One side of a pressing lid needs an arm that joins it to its hinge and takes the pull of the air cylinder that shuts it. Measure from the hinge axis, with the lid shut and level. A flanged bush of 13 mm is pressed in there, and the arm turns in a fork 14 mm wide. M6 screws hold the lid's frame at 115, 273 and 298 mm ahead. The cylinder's M6 pin sits 125 mm ahead and 110 mm up; it pulls 220 N toward a point 80 mm ahead and 92 mm below, along a line 33 mm outside the arm's middle plane. A stop supports the shut arm 12 mm below the axis, 100 to 118 mm ahead. After 80° of opening, a 15 mm buffer meets its upper edge, 75 mm along the arm from the hinge and also 12 mm off the axis. Built to order, 3,000 a year at most.

All the loads lie in or near one plane, so the arm is a flat plate, laser cut from 10 mm aluminium 5052-H32, then drilled and black anodised. The bush's hole is reamed to 13 H7, measured after anodising, so that the bush holds by its press fit. The plate needs no tooling, which suits building to order. With the bush's 1.5 mm flange it takes 11.5 of the fork's 14 mm.

The bar is 24 mm wide, because stop and buffer both meet it 12 mm from the axis. It runs 298 mm to the last screw, with round ends.

A lever rises from it to the cylinder's pin, tapering from 56 mm to 24 mm. The pull acts on an arm of 98 mm about the hinge: 21.6 N m. Being 33 mm to the side, it also bends the plate outward with about 7.1 N m. Beside the pin's 6.6 mm hole that gives 7,100 / 290 = 24 MPa, far below yield. A 5 mm plate would see four times the stress and flex eight times as far.

The part in OpenSCAD (millimetres):

```openscad
// Lid lever arm, drawn lying flat. The hinge axis is at x = y = 0; ahead is -x, and up is +y.
// The names y and z below are the lid's own axes: its y is drawn along x, and its z along y.

$fn = 96;

CLEAR = 6.6;
PLATE_T = 10;
LID_END = -298;
ARM_W = 24;
HINGE_BUSH = 13;
ARM_SCREWS_Y = [LID_END, LID_END + 25, -115];
CLOSER_HEAD = [-125, 110];
eps = 0.01;

module holes(points, d, start, end) {
    for (p = points)
        translate([p[0], p[1], start - eps])
            cylinder(d = d, h = end - start + 2 * eps);
}

MIDDLE = [[0, 0]];

module side_bar(a, b, width) {
    hull()
        for (p = [a, b])
            translate(p) circle(d = width);
}

ARM_HOLES = [for (y = ARM_SCREWS_Y) [y, 0]];

y = CLOSER_HEAD[0];
z = CLOSER_HEAD[1];

difference() {
    linear_extrude(height = PLATE_T)
        union() {
            side_bar([0, 0], [LID_END, 0], ARM_W);
            polygon([[y - 28, 0], [y + 28, 0], [y + ARM_W / 2, z], [y - ARM_W / 2, z]]);
            translate(CLOSER_HEAD) circle(d = ARM_W);
        }
    holes(MIDDLE, HINGE_BUSH, 0, PLATE_T);
    holes(concat(ARM_HOLES, [CLOSER_HEAD]), CLEAR, 0, PLATE_T);
}
```
